Under each rotor of a small drone, an open pod holds the gears. This part closes it and carries the landing leg. Datum: the rotor axis, at the pod's lower rim; x points outboard, z up.

- The rim has screw holes at (8.3, ±8.3) and (-9.3, ±7.3), for 1.4 mm screws, in 2.9 mm bosses that stand into the opening. Its inner radius is 11.3 mm round the rotor and 5.8 mm round the pinion's axis, with straight sides between.
- The gear wheel, 18.6 mm across, reaches down to z = -2.3, and its shaft's 3 mm head to -2.8. A 4.2 mm pinion at x = -10.83 reaches -2.7.
- The leg's rim lies at z = -4.5 and measures 10.2 x 8 mm. Its socket is 7.6 x 5.6 mm, from x = 0 to 7.6, and 4.8 deep. Each broad side has a window, 3 mm wide and 1.5 high, starting 1.4 mm below the rim.
- The leg must pull off by hand, at about 40 N.
- A hard landing puts 20 N up through the leg.
- Grit must stay out. 200,000 a year.

The leg's windows ask for a snap, so I use polypropylene, which flexes often without cracking. The cover is a shallow bowl with a 1.1 mm wall. Its floor clears the shaft's head by 0.6 mm. Four pockets let the screw heads sink in, and three tabs reach 1 mm into the pod to centre it.

The leg fits on a hollow spigot, 4.5 mm long. It pinches the leg's broad sides by 0.03 mm, which stops rattle, and leaves 0.1 mm at each narrow end, so that the leg's rim can draw in there as it spreads. A 0.3 mm barb on each broad side enters the leg's window. Its back slopes at 25 degrees, so a firm pull releases it.

Those backs would be undercut in a plain mould. Two blades of the core form them through slots in the floor, which the leg's rim then covers against grit. The landing load goes from that rim straight into the floor.

CAD program (CadQuery, mm):

```python
"""Gear cover. z = 0 is at the leg's foot; the pod's lower rim, the brief's datum, lies at z = 31.3."""

import math
import cadquery as cq

WALL = 1
DRAFT = 1
SIDES = (1, -1)
MODULE = 0.3
WHEEL_TEETH = 60
PINION_TEETH = 12
CENTRES = MODULE * (WHEEL_TEETH + PINION_TEETH) / 2 + 0.03
POD_R = 12.7
POD_BOTTOM = 31.3
POD_SCREW_CIRCLE = 11.8
COVER_SCREWS, POD_SCREWS = ([(POD_SCREW_CIRCLE * math.cos(math.radians(a)), s * POD_SCREW_CIRCLE * math.sin(math.radians(a))) for s in SIDES] for a in (45, 142))
COVER_R, COVER_TAIL_R, COVER_BOTTOM, COVER_WALL, COVER_DRAFT = 11.9, 6.7, 26.8, 1.1, 18
SPIGOT, SPIGOT_LENGTH, SPIGOT_TAPER = (0, 7.6, 5.6, 1.2), 4.5, 0.6
SPIGOT_MIDDLE = (SPIGOT[0] + SPIGOT[1]) / 2
SPIGOT_PLAY, SPIGOT_PINCH = 0.1, 0.03  # in the leg, at each narrow end and at each broad side
BARB, BARB_LENGTH, BARB_HEIGHT, BARB_Z, BARB_CORE = 0.3, 2.6, 1.5, COVER_BOTTOM - 1.4, 1
BARB_BACK = 25  # degrees from the leg's axis
BARB_CREST = BARB_Z - BARB / math.tan(math.radians(BARB_BACK))
SMALL_CLEAR = 1.6
SMALL_BOSS = 3


def tan(degrees):
    return math.tan(math.radians(degrees))


def posts(points, root, tip, d, draft=DRAFT):
    """Round bosses or core pins from their root up to their tip, d across at the tip."""
    height = tip - root
    plan = cq.Workplane("XY", origin=(0, 0, root)).pushPoints(points).circle(d / 2 + height * tan(draft))
    return plan.extrude(height, taper=draft)


def drafted(outline, root, tip, draft=DRAFT):
    """An outline raised from its root to its tip, narrowing on the way."""
    height = abs(tip - root)
    above = cq.Workplane("XY", origin=(0, 0, height)).box(60, 60, 1, centered=(True, True, False))
    solid = outline.extrude(height + 0.05, taper=draft).cut(above)
    return (solid if tip > root else solid.mirror("XY")).translate((0, 0, root))


def rib(at, size, root, tip, draft=DRAFT):
    """A rib of that size at its tip."""
    grow = 2 * abs(tip - root) * tan(draft)
    return drafted(cq.Workplane("XY").rect(size[0] + grow, size[1] + grow), root, tip, draft).translate((*at, 0))


def drop(head, tail):
    """The pod's plan: a circle round the rotor shaft, drawn out to one round the motor."""
    sine = (head - tail) / CENTRES
    cosine = math.sqrt(1 - sine ** 2)
    ax, ay = -sine * head, cosine * head
    bx, by = -sine * tail - CENTRES, cosine * tail
    return (
        cq.Workplane("XY")
        .moveTo(ax, -ay)
        .threePointArc((head, 0), (ax, ay))
        .lineTo(bx, by)
        .threePointArc((-CENTRES - tail, 0), (bx, -by))
        .close()
    )


def leg_section(sizes, inset=0):
    inboard, outboard, width, corner = sizes
    section = (
        cq.Sketch()
        .push([((inboard + outboard) / 2, 0)])
        .rect(outboard - inboard - 2 * inset, width - 2 * inset)
        .reset()
        .vertices()
        .fillet(max(corner - inset, 0.4))
        .reset()
    )
    return cq.Workplane("XY").placeSketch(section)


def leg_barbs():
    """A barb on each broad side of the spigot, with a ramp for the leg's rim and a sloping back, over which fingers pull it off."""
    side = SPIGOT[2] / 2
    return (
        cq.Workplane("YZ", origin=(SPIGOT_MIDDLE - BARB_LENGTH / 2, 0, 0))
        .polyline([
            (side - 0.2, BARB_Z + 0.2 / tan(BARB_BACK)),
            (side + BARB, BARB_CREST),
            (side + BARB, BARB_CREST - 0.1),
            (side - 0.2, BARB_Z - BARB_HEIGHT - 0.3),
        ])
        .close()
        .extrude(BARB_LENGTH)
        .mirror("XZ", union=True)
    )


def barb_windows(start, end, low, high):
    """Two windows a little longer than the barbs, from start to end across the leg."""
    return (
        cq.Workplane("XY", origin=(SPIGOT_MIDDLE, 0, low))
        .pushPoints([(0, s * (start + end) / 2) for s in SIDES])
        .box(BARB_LENGTH + 0.4, end - start, high - low, centered=(True, True, False))
    )


def cover_bowl(inset):
    bowl = drafted(drop(COVER_R - inset, COVER_TAIL_R - inset), POD_BOTTOM, COVER_BOTTOM + inset, COVER_DRAFT)
    return bowl.edges("<Z").fillet(1.4 - inset)


def make_gear_cover():
    ear, screws, spigot_end = POD_BOTTOM - COVER_WALL, COVER_SCREWS + POD_SCREWS, COVER_BOTTOM - SPIGOT_LENGTH
    room = cover_bowl(COVER_WALL).cut(posts(screws, COVER_BOTTOM, POD_BOTTOM + 1, 4.3))
    ears = cq.Workplane("XY", origin=(0, 0, ear)).pushPoints(screws).circle(SMALL_BOSS / 2 + 0.1).extrude(COVER_WALL)
    part = (
        cover_bowl(0)
        .cut(room)
        .union(ears)
        .cut(posts(screws, COVER_BOTTOM - 1, ear, 2.85))
        .cut(posts(screws, ear - 1, POD_BOTTOM + 1, SMALL_CLEAR, 0))
    )
    # Three tabs centre it in the pod
    tab = rib((POD_R - WALL - 0.95, 0), (0.9, 2), POD_BOTTOM - 1.9, POD_BOTTOM + 1)
    for a in (20, 95, -95):
        part = part.union(tab.rotate((0, 0, 0), (0, 0, 1), a))
    # The spigot for the leg; the core forms the backs of its barbs through two windows, which the leg's rim covers
    # The play at its ends lets the leg's rim draw in there as it spreads over the barbs
    spigot = (SPIGOT[0] + SPIGOT_PLAY, SPIGOT[1] - SPIGOT_PLAY, SPIGOT[2] + 2 * SPIGOT_PINCH, SPIGOT[3])
    part = part.union(drafted(leg_section(spigot), COVER_BOTTOM + 0.2, spigot_end, SPIGOT_TAPER))
    part = part.edges("<Z").chamfer(0.3)
    return (
        part.union(leg_barbs())
        .cut(barb_windows(SPIGOT[2] / 2, SPIGOT[2] / 2 + BARB_CORE, BARB_Z, POD_BOTTOM))
        .cut(drafted(leg_section(SPIGOT, COVER_WALL), COVER_BOTTOM + COVER_WALL + 0.3, spigot_end + 0.9))
    )


result = make_gear_cover()
```
